A robot's laser scanner looks out through an open slot, 26 high, between base and upper body. This part is the slot's floor and the base's lid. Datum: the robot's axis; y rearward.

- It rests on two frame walls and four pillars. M4 countersunk screws enter the pillars at radius 222, 55 and 125 degrees each side of the front, and a rear wall at (0, 208). Nothing may stand above the surface there.
- Four posts, 20 across with 12 mm spigots 2.5 long, stand at (±80, -80) and (±80, 75). Their screws clamp this part to the walls; each carries 100 N.
- Three hollow posts pass 28 mm spigots through at (±122, 100) and (0, 160).
- The scanner, 76 across, rises through at (0, -150), and is removed downward.
- The covers below reach radius 241.
- Hands reach into the slot. 800 a year.

What this lid needs is a flat disc with accurately placed holes, so it is laser-cut from steel without folds.

The screws set the thickness. A 9 mm countersink round a 4.8 hole is 2.1 deep, which would break through 2 mm sheet; 3 mm leaves 0.9 under it. The posts stand over the walls, so their load passes straight through the plate.

At 480 across it ends 1 mm inside the covers. The scanner's port is 80, a gap of 2 all round, enough to lower the scanner past it. The spigot holes have 0.3 of play; the 2.5 mm spigots end inside the plate, so the posts' shoulders bear on it.

The upper rim and the port's upper edge are chamfered by 0.5, because hands meet them. Powder coating covers the cut edges.

The part in CadQuery (millimetres):

```python
"""Slot plate."""

import math
import cadquery as cq

SIDES = (1, -1)
SLOT_Z = 284
PLATE_T = 3
SLOT_R = 240
FRAME_TOP = SLOT_Z - PLATE_T
RIM_BREAK = 0.5  # chamfer on the edges that a hand meets in the lidar's slot
REAR_WALL_TOP = (0, 208)
POSTS = [(s * 80, y) for y in (-80, 75) for s in SIDES]
SPOUT_AT = (0, 160)
DUCTS = [(122, 100), (-122, 100), SPOUT_AT]
DUCT_SPIGOT = 28
RIM_R, SEAM_ANGLE = 222, 55
SEAMS = (SEAM_ANGLE, 180 - SEAM_ANGLE, SEAM_ANGLE - 180, -SEAM_ANGLE)  # a pillar stands behind each
LIDAR_Y = -150
LIDAR_D = 76


def rim(radius, angle):
    """The point at that radius and angle round the body."""
    return (radius * math.sin(math.radians(angle)), -radius * math.cos(math.radians(angle)))


POST_SPIGOT = 12
SUNK_HOLE = 4.8
SUNK_D = 9
SLOT_SCREWS = [rim(RIM_R, a) for a in SEAMS] + [REAR_WALL_TOP]
LIDAR_PORT = LIDAR_D + 4

plate = (
    cq.Workplane("XY", origin=(0, 0, FRAME_TOP))
    .circle(SLOT_R)
    .moveTo(0, LIDAR_Y)
    .circle(LIDAR_PORT / 2)
    .extrude(PLATE_T)
    .faces(">Z")
    .edges()
    .chamfer(RIM_BREAK)
)
plate = (
    plate.faces(">Z")
    .workplane(origin=(0, 0, SLOT_Z))
    .pushPoints(POSTS)
    .hole(POST_SPIGOT + 0.3)
    .pushPoints(DUCTS)
    .hole(DUCT_SPIGOT + 0.3)
    .pushPoints(SLOT_SCREWS)
    .cskHole(SUNK_HOLE, SUNK_D, 90)
)

result = plate
```
